- A soft shoe for each end of a drone's two landing skids; 800 a year.
- Skid: a 16 mm carbon tube with a 1 mm wall (60 GPa), 525 mm long and level. Datum: its axis.
- At mid-length a metal clamp, 28 mm long, reaches 10 mm below the axis. It must stay off hard ground.
- A hard landing puts 138 N on a skid, shared by two shoes.
- The shoe must stay on by itself in wet grass, yet be replaceable by hand without tools.
- It should grip on smooth floors and weigh next to nothing.

Soft foam cushions the landing and grips the tube by its own stretch, so nothing else is needed to hold it. The bore is 15 mm on a 16 mm skid: tight enough to stay on, and still possible to push on by hand.

The outside is 28 mm. That carries the skid's axis 14 mm above the floor, and the metal clamp 4 mm. The foam can't use all of that, because the skid bends in a hard landing. From the clamp's edge to the middle of a shoe is 525/2 - 14 - 60 = 188.5 mm, and the tube's section has I = π/64 × (16⁴ - 14⁴) = 1,331 mm⁴, so the clamp sinks by 69 × 188.5³ / (3 × 60,000 × 1,331) = 1.9 mm. That leaves 2.1 mm for the foam to squash before the clamp touches.

Squashed that far, a shoe stands on a strip about 15 mm wide and, less its grooves, 102 mm long: 69 N / 1,530 mm² = 0.045 MPa, with the foam squashed by a fifth on average. In proportion that is 56 kPa at 25% squash. So the foam must be closed-cell and take at least 70 kPa at 25% squash, a quarter more, because foam softens with use. One that takes less than 56 kPa lets the clamp hit hard ground.

Each shoe is 120 mm long, which spreads its 69 N share of a hard landing and leaves the middle of the skid free for the clamp.

Six grooves, 3 mm wide and 2.5 mm deep at 18 mm pitch, give edges that grip. Under a groove 4 mm of foam remains in the free state.

The stock is foam tube, sawn to length and grooved while it turns on a mandrel, so no mould is needed.

The part in build123d (millimetres):

```python
"""Foam sleeve, standing on end: the skid's axis is Z."""

from build123d import *

SKID_D = 16
FOAM_D, FOAM_L, FOAM_GROOVES, FOAM_PITCH, FOAM_GROOVE, FOAM_GRIP = 28, 120, 6, 18, (3, 2.5), 1

width, depth = FOAM_GROOVE
with BuildPart() as p:
    with BuildSketch(Plane.XZ):
        with Locations(((SKID_D - FOAM_GRIP) / 2, FOAM_L / 2)):
            Rectangle((FOAM_D - SKID_D + FOAM_GRIP) / 2, FOAM_L, align=(Align.MIN, Align.CENTER))
        with Locations((FOAM_D / 2, FOAM_L / 2)), GridLocations(0, FOAM_PITCH, 1, FOAM_GROOVES):
            Rectangle(2 * depth, width, mode=Mode.SUBTRACT)
    revolve(axis=Axis.Z)

result = p.part
```
